Job: the front cover of an outdoor meter box. It traps the plugged-in meter and lifts off over it. Datum: the outer face of the box's bottom wall on the centre-line; depths are forward from the box's front edges, where the cover lies.

- Box: 330 mm wide.
- Meter: centre 240 up; flange 176.5 across, held central within 0.8 mm, seated 3.5 behind the datum plane and needing 8 mm of depth at its edge; dome up to 160 across. The standard asks for an opening of 166 or more.
- Rain lip at the top: lower edge 498 up, inner face 15.25 forward, roof above it at 506.5.
- Hasp at the bottom: 26 wide, from 0 to 1.5 up, sticking out through the cover and carrying it, with up to 300 N more.
- Latch rivet: 3 mm tail, 28 right and 4.5 up.

Rain must run off without a seal. 60,000 a year.

Because it has to lift away over a meter, the cover is a loose pressing without a hinge, in 1.5 mm galvanised steel.

The top edge turns up 14.5 mm and ends 3 mm above the rain lip's lower edge, so it hooks behind it. Side skirts 15 deep lap the box, with 1.5 mm of play on each side, and the bottom skirt laps their ends.

The slot is 28 wide for the 26 mm hasp. Its upper edge, at 1.5 up, rests on the hasp and carries the cover; left bare of paint, it also earths it.

Round the meter, the sheet is drawn up 6.5 mm into a sloped rim that encloses the flange. The rim's 3 mm inner radii suit the draw. The 167 mm opening passes the dome but holds the flange. It is pierced after drawing, so it stays round.

The model, in CadQuery:

```python
"""Cover. Inner face on z = 0. The top edge turns up behind the rain lip; the bottom skirt laps the ends of the side skirts."""

import math

import cadquery as cq

T, R = 1.5, 1.5                       # sheet, inner bend radius
BEND, RELIEF = T + R, T
WIDTH = 330
HEIGHT = 508
METER_Y = 240
HASP_W = 26
COVER_W, COVER_FROM, COVER_TO = WIDTH + 2 * BEND, -3.5, HEIGHT - 7
SKIRT, UPSTAND = 15, 14.5
OPENING, RIM_H, RIM_FOOT, RIM_TOP, RIM_R = 167, 6.5, 183, 179, 3
SLOT_W, SLOT_FROM, SLOT_TO = HASP_W + 2, -2, T        # the slot's bare edge hangs on the hasp and earths the cover
PIVOT = (28, 4.5)
TAIL_D = 3
TAIL_HOLE = TAIL_D + 0.2


def make_rim(inner_d):
    """Raised rim round the opening, revolved from its bent section."""
    slope = math.atan2(RIM_H, (RIM_FOOT - RIM_TOP) / 2)
    setback = (RIM_R + T / 2) * math.tan(slope / 2)
    foot_x, foot_z = RIM_FOOT / 2 + setback, T + RIM_R          # centres of the two bends
    top_x, top_z = RIM_TOP / 2 - setback, RIM_H - RIM_R
    across, up = math.sin(slope), math.cos(slope)               # square to the sloping wall
    inner, outer = RIM_R, RIM_R + T
    return (
        cq.Workplane("XZ", origin=(0, METER_Y, 0))
        .moveTo(RIM_FOOT / 2 + 2 * RIM_R, 0)
        .lineTo(foot_x, 0)
        .tangentArcPoint((foot_x - outer * across, foot_z - outer * up), relative=False)
        .lineTo(top_x + inner * across, top_z + inner * up)
        .tangentArcPoint((top_x, RIM_H), relative=False)
        .lineTo(inner_d / 2, RIM_H)
        .lineTo(inner_d / 2, RIM_H + T)
        .lineTo(top_x, RIM_H + T)
        .tangentArcPoint((top_x + outer * across, top_z + outer * up), relative=False)
        .lineTo(foot_x - inner * across, foot_z - inner * up)
        .tangentArcPoint((foot_x, T), relative=False)
        .lineTo(RIM_FOOT / 2 + 2 * RIM_R, T)
        .close()
        .revolve(360, (0, 0, 0), (0, 1, 0))
    )


side = COVER_W / 2

# sheet with the two side skirts
sides = (
    cq.Workplane("XZ", origin=(0, COVER_FROM + BEND, 0))
    .moveTo(-side, T - SKIRT)
    .vLineTo(-R)
    .tangentArcPoint((BEND, BEND))
    .hLineTo(side - BEND)
    .tangentArcPoint((BEND, -BEND))
    .vLineTo(T - SKIRT)
    .hLineTo(side - T)
    .vLineTo(-R)
    .tangentArcPoint((-R, R))
    .hLineTo(-side + BEND)
    .tangentArcPoint((-R, -R))
    .vLineTo(T - SKIRT)
    .close()
    .extrude(COVER_FROM + 2 * BEND + RELIEF - COVER_TO)
)

# sheet with the bottom skirt and the upstand
ends = (
    cq.Workplane("YZ")
    .moveTo(COVER_FROM, T - SKIRT)
    .vLineTo(-R)
    .tangentArcPoint((BEND, BEND))
    .hLineTo(COVER_TO - BEND)
    .tangentArcPoint((R, R))
    .vLineTo(UPSTAND)
    .hLineTo(COVER_TO)
    .vLineTo(BEND)
    .tangentArcPoint((-BEND, -BEND))
    .hLineTo(COVER_FROM + BEND)
    .tangentArcPoint((-R, -R))
    .vLineTo(T - SKIRT)
    .close()
    .extrude(side - BEND, both=True)
)

skirt = (
    cq.Workplane("XY", origin=(0, COVER_FROM, T - SKIRT))
    .box(COVER_W, T, SKIRT - BEND, centered=(True, False, False))
)

rim_seat = (
    cq.Workplane("XY", origin=(0, METER_Y, -2 * T))
    .circle(RIM_FOOT / 2 + 2 * RIM_R)
    .extrude(4 * T)
)

slot = (
    cq.Workplane("XY", origin=(0, (SLOT_FROM + SLOT_TO) / 2, 0))
    .box(SLOT_W, SLOT_TO - SLOT_FROM, 4 * T)
)

pivot_hole = (
    cq.Workplane("XY", origin=(0, 0, -2 * T))
    .center(*PIVOT)
    .circle(TAIL_HOLE / 2)
    .extrude(4 * T)
)

result = (
    sides.union(ends)
    .union(skirt)
    .cut(rim_seat)
    .union(make_rim(OPENING))
    .cut(slot)
    .cut(pivot_hole)
)
```
